Please design the centre gear of a small planetary drive; it also has to carry the track sprocket. Datum is its inner face, which butts on a 16 mm sleeve; outward is positive. The drive shaft is 12 mm with a flat 4.2 mm from its axis. It ends at 16.0 mm and has a pilot hole for an M4 screw there. Three planets, 18 teeth of module 1, sit on a 21 mm radius from 0 to 8.2 mm. Their carrier lies behind this gear: it ends at -0.3 mm, has a 20.4 mm bore and is screwed to the sprocket through the planets' pins. The sprocket turns on this part, in a 20.3 mm bore from 8.5 to 26.5 mm, and beyond that its centre hole is 16 mm. The track pulls at 21.5 mm, with up to 60 N. Torque is 0.15 N m in straight running and 0.73 N m for seconds in a jam, at 60 rpm. It works greased, in a classroom. We need 200 a year.

The 21 mm orbit leaves 2 x 21 - 18 = 24 teeth. Shared by three planets, the jam load is 0.73/0.012/3 = 20 N each, about 7 MPa in teeth 8.2 mm wide, so PETG will do. It is printed teeth down and hub up, which makes the 20 mm journal round.

The journal runs on to 26.2 mm, so the track's pull at 21.5 mm falls inside the bearing and does not tip the sprocket. The hub is smaller than the gear's root circle, so the end of the teeth forms a shoulder behind the sprocket. Their inner end, 21.5 mm across the roots, stops the carrier with its 20.4 mm bore, and so keeps the sprocket from sliding off outward.

The bore has a flat to match the shaft, with 0.2 mm of play. It stops at a floor 16.5 mm up, half a millimetre past the shaft's end, so that an M4 screw and washer clamp the gear and not the shaft. Outside that floor a 16 mm recess takes a 15 mm washer and the screw's head, and leaves a 2 mm wall.

CAD program (FreeCAD, mm):

```python
"""Sun gear. Its hollow hub is the sprocket's journal, and reaches past the middle of the track."""

from math import acos, cos, hypot, pi, radians, sin, sqrt, tan

import FreeCAD as App
import Part
from FreeCAD import Vector

SNUG = 0.2  # on the diameter of the drive shaft's bore
END_PLAY = 0.3
LEAD_IN = 0.5
SHIM_T = 1
SHIM_NEST = 0.5
SHIM_PLAY = 0.2
SHIM_GAP = SHIM_T - SHIM_NEST + SHIM_PLAY
PRESSURE = radians(20)
BACKLASH = 0.25
MODULE = 1
SUN_TEETH = 24
FRAME_Y = 62.5
SHAFT_D, SHAFT_FLAT = 12, 4.2  # D section
RING_Y = FRAME_Y + SHIM_GAP
HUB_D = 20
RING_HUB = 8
SPROCKET_W = 18
SPROCKET_OUT = 101
RECESS_D = 16
RECESS_DEPTH = 13
SPROCKET_LIP = 3
SHOULDER_H = 3
GEAR_OUT = SPROCKET_OUT - SPROCKET_W - SHOULDER_H - END_PLAY
SUN_Y = RING_Y + RING_HUB + END_PLAY
SUN_FLOOR, SUN_END = SPROCKET_OUT - RECESS_DEPTH, SPROCKET_OUT - SPROCKET_LIP - END_PLAY


def polar(radius, angle):
    return Vector(radius * cos(angle), radius * sin(angle), 0)


def tooth_edges(module, teeth, root, tip, thinning, centre=0.0):
    """Both flanks and the tip of one involute tooth, from root to root."""
    base = module * teeth / 2 * cos(PRESSURE)

    def flank(radius, hand):
        roll = acos(min(base / radius, 1))
        half = (pi / 2 - thinning / module) / teeth + tan(PRESSURE) - PRESSURE - tan(roll) + roll
        return polar(radius, centre + hand * half)

    start = max(base, root)
    middle = 0.6 * start + 0.4 * tip
    edges = [
        Part.Arc(flank(start, -1), flank(middle, -1), flank(tip, -1)).toShape(),
        Part.Arc(flank(tip, -1), polar(tip, centre), flank(tip, 1)).toShape(),
        Part.Arc(flank(tip, 1), flank(middle, 1), flank(start, 1)).toShape(),
    ]
    if root < start:
        rise = Part.LineSegment(flank(root, -1), flank(start, -1)).toShape()
        fall = Part.LineSegment(flank(start, 1), flank(root, 1)).toShape()
        edges = [rise] + edges + [fall]
    return edges, flank(root, -1), flank(root, 1)


def spur_face(teeth, addendum=1.0, dedendum=1.25, thinning=BACKLASH / 2):
    """Outline of a spur gear with a tooth on +x."""
    root, tip, step = MODULE * (teeth / 2 - dedendum), MODULE * (teeth / 2 + addendum), 2 * pi / teeth
    row = [tooth_edges(MODULE, teeth, root, tip, thinning, k * step) for k in range(teeth)]
    edges = []
    for k in range(teeth):
        edges += row[k][0]
        edges.append(Part.LineSegment(row[k][2], row[(k + 1) % teeth][1]).toShape())
    return Part.Face(Part.Wire(edges))


def d_face(diameter=SHAFT_D, flat=SHAFT_FLAT, play=0.0):
    """A round section with one flat toward -x."""
    r, x = (diameter + play) / 2, -flat - play / 2
    y = sqrt(r**2 - x**2)
    low, high = Vector(x, -y, 0), Vector(x, y, 0)
    arc = Part.Arc(low, Vector(r, 0, 0), high).toShape()
    return Part.Face(Part.Wire([arc, Part.LineSegment(high, low).toShape()]))


floor, end = SUN_FLOOR - SUN_Y, SUN_END - SUN_Y

gear = spur_face(SUN_TEETH).extrude(Vector(0, 0, GEAR_OUT - SUN_Y))
hub = Part.makeCylinder(HUB_D / 2, end)
hub = hub.makeChamfer(LEAD_IN, [e for e in hub.Edges if abs(e.CenterOfMass.z - end) < 1e-3])
sun = gear.fuse(hub).removeSplitter()

sun = sun.cut(Part.makeCylinder(RECESS_D / 2, end - floor, Vector(0, 0, floor)))
sun = sun.cut(d_face(play=SNUG).extrude(Vector(0, 0, floor))).removeSplitter()

mouth = [e for e in sun.Edges if all(abs(v.Z) < 1e-3 and hypot(v.X, v.Y) < RECESS_D / 2 for v in e.Vertexes)]
sun = sun.makeChamfer(LEAD_IN, mouth)

result = sun
Part.show(result)
```
